Cool a TO-220 voltage regulator that stands square to the face of a small upright control board in open air, in rooms up to 30 °C. It loses up to 0.9 W for long periods, and the sink should stay below 70 °C because hands can reach it. Measured from the board's face, the package runs from 6 to 22 mm, is 10 mm wide, and has a 3.6 mm hole at 19 mm in its flat metal back. That back is at ground, and there are soldered joints on the board beneath. The yearly need is 20.

With 40 K to spare and 0.9 W to lose, the sink may have up to 44 K/W. A plain channel bent from 1 mm aluminium is enough, and an extruded sink would bring nothing more.

The channel is 18 mm wide, 11 high and 22 long, which gives about 16 cm² of surface on both sides. I estimate 35 K/W with the package's own surface helping: 0.9 × 35 = 32 K, or 62 °C in the warmest room. That is to be tested.

The regulator lies on the channel's floor, with 3 mm free on each side of it. One 3.2 mm hole, 17 mm from the lower end, takes an M3 screw through the package. The sink then begins 2 mm above the board and clears the soldered joints. Since the metal back is at ground, no insulating pad is needed.

5052-H32 bends to the 1 mm inside radius without cracking. Black anodising helps it radiate.

CAD program (FreeCAD, mm):

```python
"""Heat sink. A channel; the regulator lies on its floor.
Its lower end, 2 mm off the board's face, is at y = 0, and it runs away from the board toward -y."""

import FreeCAD as App
import Part
from FreeCAD import Vector

FOIL = 1
M3_HOLE = 3.2
TAB_HOLE = 19
SINK_W, SINK_L, SINK_H, SINK_FROM = 18, 22, 11, 2


def rounded_block(width, z, radius):
    """A block along y, standing on z, with its two long lower edges rounded."""
    block = Part.makeBox(width, SINK_L, SINK_H, Vector(-width / 2, -SINK_L, z))
    edges = [e for e in block.Edges
             if abs(e.CenterOfMass.z - z) < 1e-6 and abs(e.CenterOfMass.x) > 1e-6]
    return block.makeFillet(radius, edges)


sink = rounded_block(SINK_W, 0, 2 * FOIL)
sink = sink.cut(rounded_block(SINK_W - 2 * FOIL, FOIL, FOIL))
hole = Part.makeCylinder(M3_HOLE / 2, 3 * FOIL, Vector(0, SINK_FROM - TAB_HOLE, -FOIL))
sink = sink.cut(hole)

result = sink
Part.show(result)
```
